This barrel stands on the boiler floor of an oil diffusion pump, carries about 1.7 kg of vapour jets, which a finger-tight M6 nut on a central tie rod holds down, and keeps boiler vapour at 1.7 mbar apart from the gas outside. With heights from the floor and angles anticlockwise from above, it fits round a 180 mm ring of fins; a 4 mm pin, welded at its foot, stands 7 mm high at 0° and 91 mm radius and must aim a 36 mm ejector that is welded in at 270°, 73.8 mm up; the lowest jet, 182.8 mm in bore, slips over the top from 172 down to 165 mm. Condensed oil returns inward at the foot, where oil inside stands 13 mm deep at 240 °C, and the barrel must lift out between two blocks 188 mm apart; build rate is 300 pumps a year.

A plain cylinder needs no spinning chuck, so I cut 1 mm 304 stainless sheet with its notches, roll it and weld the seam. It is 182.6 mm outside and 172 mm high, with 0.3 mm a side round the fins and 2.7 mm a side between the blocks. The jets weigh about 17 N and the finger-tight nut adds perhaps 200 N. On the 530 mm² left beside the ejector hole that is 0.4 MPa, so load does not set the thickness.

Three notches 6 mm wide and 3 mm high let oil in. The fourth is the pin's slot. Its mouth is 10 mm wide to clear the weld, then it narrows to 5 mm. That leaves 0.5 mm a side on the pin. With the 0.3 mm a side round the fins, the barrel can turn by 0.8 mm at 91 mm radius, so the ejector aims within about 0.5°. The slot is 8 mm high, 1 mm more than the pin. In oil 13 mm deep, all four stay sealed against vapour.

The 36.2 mm ejector hole is cut after rolling, so that it stays true. The seam lies at 50°, clear of every opening.

CAD program (CadQuery, mm):

```python
"""Jet base."""

from math import cos, radians, sin, tan
import cadquery as cq

GAP = 0.1  # a side, where pieces are welded or brazed
SHEET = 1
BODY_R = 114
SEAM_Z = 42
SEAM_ANGLE = 50
FORE_Y = -185
KNEE_Z = 135
ARM_SLOPE = 9
ARM_PORT_Z = KNEE_Z + (FORE_Y + BODY_R) * tan(radians(ARM_SLOPE))
BOILER_T = 8
FIN_R = 90
FLOOR_Z = SEAM_Z + BOILER_T
OIL_WAYS = 4
RETURN_W, RETURN_H = 6, 3  # low enough to stay covered when the vapour presses the oil down
PIN_SLOT = [(5, 0), (2.5, 4), (2.5, 8)]  # half of the slot in the jet base; its mouth clears the pin's weld
NEST = 0.3
BASE_R = FIN_R + NEST + SHEET
BASE_H = 172
EJECTOR_D = 36


def radial(angle, r, z):
    """A place round the pump's axis, with its z outward and its y up."""
    c, s = cos(radians(angle)), sin(radians(angle))
    return cq.Plane(origin=(r * c, r * s, z), xDir=(-s, c, 0), normal=(c, s, 0))


def ring_of(count, r, z, start=0):
    return [radial(start + 360 * k / count, r, z) for k in range(count)]


RETURN_NOTCHES = ring_of(OIL_WAYS, BASE_R, 0)  # the first lies in the pin's slot
EJECTOR_HOLE = radial(-90, BASE_R, ARM_PORT_Z - FLOOR_Z)


def pin_slot(plane):
    points = PIN_SLOT + [(-x, y) for x, y in PIN_SLOT[::-1]]
    return cq.Workplane(plane).polyline(points).close()


part = (
    cq.Workplane("XY")
    .circle(BASE_R)
    .circle(BASE_R - SHEET)
    .extrude(BASE_H)
    .rotate((0, 0, 0), (0, 0, 1), SEAM_ANGLE)
)
for notch in RETURN_NOTCHES[1:]:
    part = part.cut(cq.Workplane(notch).rect(RETURN_W, 2 * RETURN_H).extrude(-3 * SHEET))
part = part.cut(pin_slot(RETURN_NOTCHES[0]).extrude(-3 * SHEET))
part = part.cut(
    cq.Workplane(EJECTOR_HOLE).circle(EJECTOR_D / 2 + GAP).extrude(4 * SHEET, both=True)
)

result = part
```
